At each knee of a strap-driven lifting aid a cuff anchors the strap that pulls up the back of the thigh with 98 N. One pattern must serve left and right, 3,000 pieces a year, and fit legs of 33 to 38 cm round, over work trousers. The 25 mm strap is sewn on at the back, over the top 40 mm and 7.5 mm toward the other leg from the cuff's middle. In front, from 3 mm below the upper edge, sits a foam pad 112 mm wide, 73 mm high and 5 mm thick, with one half sewn on and the other loose. Hook tape, 52 mm long and 62 mm high, is supplied to close it. The wearer puts it on alone, with gloves, and it gets wet, dirty and washed.

A stretchy cuff would creep up the leg under 98 N, so this one is padded low-stretch cloth, 4 mm thick, die-cut in one piece. It is faced with loop pile, so the hook tape grips wherever it lands and one size fits all.

As drawn it measures about 430 mm round inside at the top, before the pad. The outer end laps some 58 mm past the middle of the front, which holds the 52 mm tape. On a thinner leg it is drawn on further.

The cuff is 49 mm deep behind: enough for the 40 mm seam, and short where the knee folds. At the sides and in front it deepens to 81 and 82 mm, which backs the whole 73 mm pad.

The pattern is curved, so that the closed cuff widens downward by 4.5° a side. No edge needs a left or right version.

The part in FreeCAD (millimetres):

```python
"""Leg cuff."""

import FreeCAD as App
import Part
from FreeCAD import Vector
import math

WEB_T = 1
CUFF_T = 4
CUFF_R = 62
CUFF_FLAT = 11
CUFF_FLARE = 4.5
CUFF_DEPTHS = (49, 60, 81, 82)
CUFF_LAP = 42


def sind(a):
    return math.sin(math.radians(a))


def cosd(a):
    return math.cos(math.radians(a))


def polar(r, a):
    return Vector(r * cosd(a), r * sind(a), 0)


# A bend is (x, y, skew, angle, inner radius): it starts on the line through x, y
# that stands skew to the pattern's Y, and a positive angle folds up.

def allowance(bend):
    return math.radians(abs(bend[3])) * (bend[4] + CUFF_T / 2)


def curl(bend, s):
    """Where the ruling s into a bend comes to lie."""
    x, y, skew, angle, r = bend
    n, centre = polar(1, skew), Vector(x, y, CUFF_T + r if angle > 0 else -r)
    turn = App.Rotation(Vector(n.y, -n.x, 0), angle * s / allowance(bend))
    return App.Placement(centre, turn) * App.Placement(centre * -1 - n * s, App.Rotation())


def frame(bends, count):
    """Where the flat after so many bends comes to lie."""
    at = App.Placement()
    for bend in bends[:count]:
        at = at * curl(bend, allowance(bend))
    return at


def cuff_folds(r, t):
    """A cuff flares downward: four round corners between four tapered flats. Y of the pattern points down."""
    s, angle = math.degrees(math.atan(sind(CUFF_FLARE))), math.degrees(math.acos(sind(CUFF_FLARE) ** 2))
    arc = math.radians(angle) * (r + t / 2)
    first = Vector(CUFF_FLAT / 2, 0, 0)
    second = first + polar(arc, -s) + polar(CUFF_FLAT, -2 * s)
    return [(first.x, first.y, -s, angle, r), (second.x, second.y, -3 * s, angle, r)], arc, s


def cuff_front():
    """In the cuff's pattern, the top of the front flat, where its ends meet."""
    bends, arc, s = cuff_folds(CUFF_R, CUFF_T)
    return Vector(bends[1][0], bends[1][1], 0) + polar(arc, -3 * s) + polar(CUFF_FLAT / 2, -4 * s)


def cuff_pattern():
    """Faced with loop pile. Its outer end laps over the inner one in front, and is drawn on round the leg until the cuff is tight."""
    bends, arc, s = cuff_folds(CUFF_R, CUFF_T)
    first, second = (Vector(b[0], b[1], 0) for b in bends)
    angle, lift = bends[0][3], CUFF_T + WEB_T
    wide = arc + math.radians(angle) * lift
    third = second + polar(wide - lift, -3 * s) + polar(CUFF_FLAT, -4 * s)
    rear = [first + polar(arc / 2, -s), second - polar(CUFF_FLAT / 2, -2 * s)]
    inner = [*rear, second + polar(arc / 2, -3 * s), cuff_front()]
    outer = [*rear, second + polar(wide / 2, -3 * s), third - polar(CUFF_FLAT / 2, -4 * s), third + polar(wide * CUFF_LAP / angle + 2, -5 * s)]
    depths = (*CUFF_DEPTHS, CUFF_DEPTHS[-1], CUFF_DEPTHS[-1])
    tops = [(Vector(-p.x, p.y, 0), -k) for k, p in enumerate(inner, 1)][::-1] + [(p, k) for k, p in enumerate([Vector(), *outer])]
    top, bottom = Part.BSplineCurve(), Part.BSplineCurve()
    top.interpolate([p for p, _ in tops])
    bottom.interpolate([p + polar(depths[abs(k)], 90 - k * s) for p, k in tops])
    under = [(-x - arc * cosd(k), y + arc * sind(k), -k, a, r) for x, y, k, a, r in bends[::-1]]
    return top, bottom, [*under, bends[0], (*bends[1][:4], CUFF_R + lift), (third.x, third.y, -5 * s, CUFF_LAP, CUFF_R + lift)]


def crossing(curve, point, n):
    """Parameter at which the curve crosses the line through point, square to n."""
    low, high = curve.FirstParameter, curve.LastParameter
    for _ in range(60):
        mid = (low + high) / 2
        if (curve.value(mid) - point).dot(n) < 0:
            low = mid
        else:
            high = mid
    return (low + high) / 2


top, bottom, bends = cuff_pattern()
place = frame(bends, 2).inverse()
up = Vector(0, 0, CUFF_T)


def ruling(point, n):
    return crossing(top, point, n), crossing(bottom, point, n)


def ruling_line(ends):
    return Part.makeLine(top.value(ends[0]), bottom.value(ends[1]))


def flat_faces(start, end, at):
    """Both sides and the long edges of the flat between two rulings."""
    upper = top.toShape(start[0], end[0])
    lower = bottom.toShape(start[1], end[1])
    face = Part.Face(Part.Wire([ruling_line(start), lower, ruling_line(end), upper]))
    flat = Part.Compound([face, face.translated(up), upper.extrude(up), lower.extrude(up)])
    return flat.transformed(at.toMatrix()).Faces


start = (top.FirstParameter, bottom.FirstParameter)
faces = [ruling_line(start).extrude(up).transformed(place.toMatrix())]
for k, bend in enumerate(bends):
    at = place * frame(bends, k)
    point, n, length = Vector(bend[0], bend[1], 0), polar(1, bend[2]), allowance(bend)
    count = max(4, round(abs(bend[3]) / 8))
    faces += flat_faces(start, ruling(point, n), at)
    ribs = []
    for i in range(count + 1):
        s = length * i / count
        u, v = ruling(point + n * s, n)
        a, b = top.value(u), bottom.value(v)
        rib_at = at * curl(bend, s)
        ribs.append(Part.makePolygon([rib_at.multVec(p) for p in (a, b, b + up, a + up)], True))
    faces += Part.makeLoft(ribs, False, False, False, 8).Faces
    start = ruling(point + n * length, n)

at = place * frame(bends, len(bends))
end = (top.LastParameter, bottom.LastParameter)
faces += flat_faces(start, end, at)
faces.append(ruling_line(end).extrude(up).transformed(at.toMatrix()))

skin = Part.Compound(faces)
skin.sewShape()
result = Part.Solid(skin.Shells[0])
Part.show(result)
```
